The front wheels of a 40 t tunnel carrier steer together, but only the left one is driven by the steering cylinder. Design the link that takes the motion across to the right.

Each steering arm ends in a 30 mm vertical pin, 280 mm behind its kingpin. The kingpins are 2,040 mm apart. The link lies on top of the arms and swings with them through ±30°. Mid-axle there is a round differential housing, 190 mm in radius about the axle's centreline; the link's underside runs 15.5 mm above that centreline.

If the right wheel is jammed against a rock, the full 15 kN m of steering torque goes through the link, in either direction. Mud and stones are normal. Four a year.

At full lock the arms' lever shrinks to 280 × cos 30° = 242 mm, so the link carries 15 kN m / 0.242 m = 62 kN. In compression over 2,040 mm, buckling governs.

I use a straight bar of S355, cut from 40 mm plate and 90 mm wide. Its weak direction buckles at π² × 210,000 × 480,000 / 2,040² = 239 kN, almost four times the load. A 30 mm plate would manage only 101 kN, too little for a link that stones can bend.

The differential limits the width. At full lock the bar's front edge comes within 8 mm of it, so 90 mm is about all there is.

The ends are round about the pins and leave 30 mm of steel beside each bore. Both 30 mm bores are made in one setting on the portal mill, so their 2,040 mm spacing matches the kingpins and the wheels stay parallel.

The model, in build123d:

```python
"""Track rod."""

import re
from functools import cache
from math import acos, degrees, pi
from build123d import *

LEAD_IN = 1
EDGE_BREAK = 0.5  # on cut edges that hands and hoses meet
CLEAR = {3: 3.4, 4: 4.5, 6: 7, 8: 9, 10: 11, 12: 14, 16: 18, 20: 22, 24: 26}
KING_X = 1020
TRACK_ROD = 40
S355 = "structural steel S355"
WHITE = "#dcdccb paint"
DARK = "#3d3e3a paint"


def outline(corners):
    """A face inside corners, anticlockwise: (x, y) is sharp, (x, y, r) goes round that point at radius r."""
    rings = [(Vector(c[0], c[1]), c[2] if len(c) > 2 else 0) for c in corners]
    sides = []
    for (a, ra), (b, rb) in zip(rings, rings[1:] + rings[:1]):
        out = (b - a).normalized().rotate(Axis.Z, -degrees(acos((ra - rb) / (b - a).length)))
        sides.append((a + out * ra, b + out * rb))
    with BuildSketch(mode=Mode.PRIVATE) as sketch:
        with BuildLine():
            for (start, end), (following, _) in zip(sides, sides[1:] + sides[:1]):
                Line(start, end)
                if (following - end).length > 0.001:
                    TangentArc(end, following, tangent=end - start)
        make_face()
    return sketch.sketch


def grid(dx, dy, x=0, y=0):
    """The corners of a bolt pattern."""
    return sorted({(x + i * dx / 2, y + j * dy / 2) for i in (-1, 1) for j in (-1, 1)})


def sized(points, d):
    return [(x, y, d) for x, y in points]


def plate(thickness, corners, holes=(), seats=(), windows=()):
    """A flat piece about z = 0. holes and seats are (x, y, d); seats are bored and have a lead-in on top."""
    rim, openings = outline(corners), [outline(w) for w in windows]
    with BuildPart() as part:
        with BuildSketch(Plane.XY.offset(-thickness / 2)):
            add(rim)
            for opening in openings:
                add(opening, mode=Mode.SUBTRACT)
            for x, y, d in holes:
                with Locations((x, y)):
                    Circle(d / 2, mode=Mode.SUBTRACT)
        extrude(amount=thickness)
        for x, y, d in seats:
            with Locations((x, y, thickness / 2)):
                CounterSinkHole(d / 2, d / 2 + LEAD_IN, counter_sink_angle=90)
    return part.part


def end_faces(part, axis):
    faces = part.faces().filter_by(axis).sort_by(axis)
    return [faces[0], faces[-1]]


def openings_of(faces):
    """The rims of all openings that are larger than a bolt's hole."""
    return [rim for face in faces for rim in face.inner_wires() if round(rim.length / pi) > CLEAR[24]]


def broken(blank, axis=Axis.Z, openings=True):
    """A plate with its cut edges chamfered on both faces; along x, a sawn length with both ends chamfered."""
    with BuildPart() as part:
        add(blank)
        ends = end_faces(part, axis)
        rims = [end.outer_wire() for end in ends] + openings_of(ends) * openings
        chamfer([edge for rim in rims for edge in rim.edges()], EDGE_BREAK)
    return part.part


PIECES = {}


def listed(function, entry):
    name = re.sub(r" m(?=\d)", " M", function.__name__[5:].replace("_", " ").capitalize())
    PIECES[name] = entry
    return cache(function)


def made(material=S355, finish=WHITE):
    """Lists a piece that the shop makes, under its function's name."""
    return lambda function: listed(function, {"folder": function.__name__[5:], "material": material, "finish": finish})


@made(finish=DARK)
def make_track_rod():
    return broken(plate(TRACK_ROD, [(-KING_X, 0, 45), (KING_X, 0, 45)], seats=sized(grid(2 * KING_X, 0), 30)), openings=False)


result = make_track_rod()
```
